A side brush of a robot vacuum hangs on an upright shaft, driven by a small gear train above it. Design that shaft with its gear. Heights are from the floor.

- Driver: nylon pinion, module 0.5, 12 teeth, shift +0.3, 13 mm away, from 26.3 to 29.7 mm.
- Upper guide: a fixed spigot, 3 mm across, pointing down from a shoulder at 29.4 mm to 25.7 mm.
- Lower guide: a nylon tube from 26.5 down to 10.5 mm, bore 6.6 mm at the top and 6.3 mm at the bottom.
- Brush hub: its top face is at 9.3 mm. Below that is a 4.5 mm square socket down to 6.2 mm. A 2.2 mm screw, 6.5 mm long, comes up through it from a seat at 4.9 mm.

It runs at 160 rpm, with 0.09 N m when hair jams the brush. Dust gets everywhere, and there is no lubrication. Users replace brushes, so the screw comes out now and then. 100,000 a year.

Gear, shaft and square peg are one acetal moulding, so no joint between them has to carry the jam torque. Acetal slides dry in the nylon tube.

At 13 mm and module 0.5 the gear needs 40 teeth. It is 2.5 mm wide and lies within the pinion's height, from 26.7 to 29.2 mm.

The shaft starts at 6.4 mm and tapers by half a degree a side, like the tube. The play therefore stays near 0.2 mm over the whole length, and the shaft still leaves its cavity. A 3.2 mm hollow from above turns on the spigot. It also keeps the wall thin, so the shaft doesn't sink or warp.

The shoulder at 9.3 mm meets the hub. Below it a 4.4 mm square peg carries the torque: 90 / (0.208 × 4.4³) = 5 MPa, which is low for acetal. Sharp corners would be 6.22 mm across, while the shaft has narrowed to 6.10 mm at the shoulder, so each corner would catch in the cavity by 0.06 mm. The peg's four upright edges are therefore rounded to 0.3 mm, which brings them down to 5.97 mm across. A pilot hole, 1.75 mm wide and 6.5 mm deep, gives the screw 5.2 mm of thread.

CAD program (CadQuery, mm):

```python
"""Brush shaft. z points down, from 0 at 37.6 mm above the floor; the shaft's axis is x = y = 0."""

import math
import cadquery as cq

WALL = 2
THIN = 1.6
DRAFT = 0.5
PLAY = 0.2
SMALL_PILOT = 1.75
SKIRT = 22
DECK = SKIRT + WALL
SHIFT = 0.3
BACKLASH = 0.1
BRUSH_MESHES, BRUSH_LAYERS, BRUSH_DEEP = [(0.5, 12, 40)] * 3, [(2.4, 4.9), (5.4, 7.9), (8.4, 10.9)], 12
BRUSH_Z1 = 9.3
BRUSH_SHAFT_D = 6.4
BRUSH_SPIGOT = 3
BRUSH_PEG = 4.4
BRUSH_PEG_Z = 6.2


def polar(r, angle):
    return r * math.cos(math.radians(angle)), r * math.sin(math.radians(angle))


BRUSH_CASE_Z = DECK + THIN + BRUSH_DEEP


def teeth(module, count, shift, turn=0):
    """Involute spur teeth of 20 degrees; one of them points along x."""
    pitch, angle = module * count / 2, math.radians(20)
    base, root, tip = pitch * math.cos(angle), pitch + module * (shift - 1.25), pitch + module * min(shift + 1, 1.15)
    involute = lambda r: math.tan(a := math.acos(min(base / r, 1))) - a
    half = lambda r: math.degrees((math.pi * module / 2 + 2 * shift * module * math.tan(angle) - BACKLASH / 2) / (2 * pitch) + involute(pitch) - involute(r))
    low = base if base > root + 0.1 else root
    flank = [low, low + 0.4 * (tip - low), tip]
    outline = cq.Workplane("XY").moveTo(*polar(low, turn - half(low)))
    for k in range(count):
        a, following = turn + k * 360 / count, turn + (k + 1) * 360 / count
        rise, fall = [polar(r, a - half(r)) for r in flank], [polar(r, a + half(r)) for r in flank[::-1]]
        outline = outline.threePointArc(*rise[1:]).lineTo(*fall[0]).threePointArc(*fall[1:])
        if low > root:
            outline = outline.lineTo(*polar(root, a + half(low))).lineTo(*polar(root, following - half(low)))
        if k < count - 1:
            outline = outline.lineTo(*polar(low, following - half(low)))
    return outline.close()


def driven_teeth(mesh, shift=-SHIFT):
    """A wheel with a gap toward its driver at -x."""
    module, _, count = mesh
    return teeth(module, count, shift, 180 + 180 / count)


(low, high), shoulder, end = BRUSH_LAYERS[2], BRUSH_CASE_Z - BRUSH_Z1, BRUSH_CASE_Z - BRUSH_PEG_Z

wheel = driven_teeth(BRUSH_MESHES[2]).extrude(high - low).translate((0, 0, low))
shaft = cq.Workplane("XY", origin=(0, 0, high)).circle(BRUSH_SHAFT_D / 2).extrude(shoulder - high, taper=DRAFT)
# sharp corners would stand out past the shaft and catch in the cavity
peg = (
    cq.Workplane("XY", origin=(0, 0, shoulder))
    .placeSketch(cq.Sketch().rect(BRUSH_PEG, BRUSH_PEG).vertices().fillet(0.3))
    .extrude(end - shoulder, taper=DRAFT)
)
spigot_hole = cq.Workplane("XY", origin=(0, 0, low)).circle((BRUSH_SPIGOT + PLAY) / 2).extrude(end - 8 - low, taper=DRAFT)
pilot = cq.Workplane("XY", origin=(0, 0, end)).circle(SMALL_PILOT / 2).extrude(-6.5, taper=DRAFT)

result = wheel.union(shaft).union(peg).cut(spigot_hole).cut(pilot)
```
